An orbital shaker's plate rides on one driven crank and three idlers. The chassis holds all four cranks and the motor. Positions are in mm from the driven crank's axis.
- Idlers: 608 bearings (22 x 7), flush with the top face, at radius 45 and 0°, 120° and 240°. The four cranks bind unless their centres agree with the shaking plate's.
- Driven crank: a bearing housing with a 27.97 spigot enters from below; M4 screws at radius 19 and 60°, 180° and 300°.
- Motor: 42 across, standing through the chassis at (0, -89), moved 2 either way along y to tension the belt; its plate takes M4 screws at (±33, -89).
- Pillars: M5 screws at (±62, ±108).
- Earth: M4 at (-45, 85) and (-25, 85).
- The lid switch above, x 25 to 42, y 97 to 118, is fitted from below.
- Rocking load 2 N m, 20 times a second.
- Room: x ±80, y ±123.
- 600 a year.

Four parallel cranks run freely only if their centres agree, so everything is done to bore them together. The three idler seats and the 28 mm centre bore all open to the top face of one aluminium plate, and are milled in one set-up. The seats are 22.03 mm, 0.03 mm over the bearing, so the rings can find their centres while the retaining compound is wet.

The plate is 10 mm thick: 7 mm of bearing and a 3 mm lip under its outer ring, with a 19 mm bore. Strength would allow less, as 2 N m gives under 2 N/mm² at the narrowest section.

The motor stands in a slot 48 mm wide, which leaves 3 mm round it for the 2 mm of belt adjustment. The slot is open at the edge, where only a 5 mm strip would have remained. A notch of 34 x 34 mm lets the lid switch and a screwdriver through. The outline, 140 x 236 mm, takes in all four pillars.

The model, in build123d:

```python
"""Chassis."""

from math import cos, radians, sin
from build123d import *

CUT = Mode.SUBTRACT
CLEAR = {2: 2.4, 3: 3.4, 4: 4.5, 5: 5.5, 6: 6.6, 10: 10.5}  # clearance holes by thread


def corners(x, y):
    return [(x, y), (-x, y), (-x, -y), (x, -y)]


def polar(r, *angles):
    return [(r * cos(radians(a)), r * sin(radians(a))) for a in angles]


BEARING_D, BEARING_W, BEARING_LIP = 22, 7, 19  # 608
BEARING_SEAT = BEARING_D + 0.03
PLATE_T = 10
CHASSIS_X = 70
CHASSIS_Y = 118
NOTCH_X, NOTCH = 37, 34  # in the chassis, to reach the lid switch
CHASSIS_PILLARS, IDLERS = corners(62, 108), polar(45, 0, 120, 240)
HOUSING_D = 28
HOUSING_SCREWS = polar(19, 60, 180, 300)
BELT_CENTRES = 89
MOTOR_AT = (0, -BELT_CENTRES)
MOTOR_D = 42
MOTOR_PLATE_SLOTS = [(-33, 0), (33, 0)]
MOTOR_PLATE_SCREWS = [(x + MOTOR_AT[0], y + MOTOR_AT[1]) for x, y in MOTOR_PLATE_SLOTS]
CHASSIS_EARTHS = [(-45, 85), (-25, 85)]


def at(points, z=0, turn=Location()):
    return [Pos(*point, z) * turn for point in points]


with BuildPart() as chassis:
    with BuildSketch():
        RectangleRounded(2 * CHASSIS_X, 2 * CHASSIS_Y, 8)
        with Locations((0, -CHASSIS_Y)):
            SlotCenterToCenter(2 * (CHASSIS_Y - BELT_CENTRES), MOTOR_D + 6, rotation=90, mode=CUT)
        with Locations((NOTCH_X, CHASSIS_Y)):
            RectangleRounded(NOTCH, 2 * NOTCH, 5, mode=CUT)
    extrude(amount=PLATE_T)
    Hole(HOUSING_D / 2)
    with Locations(*at(IDLERS, PLATE_T)):
        CounterBoreHole(BEARING_LIP / 2, BEARING_SEAT / 2, BEARING_W)
    with Locations(*CHASSIS_PILLARS):
        Hole(CLEAR[5] / 2)
    with Locations(*HOUSING_SCREWS, *MOTOR_PLATE_SCREWS, *CHASSIS_EARTHS):
        Hole(2)

result = chassis.part
```
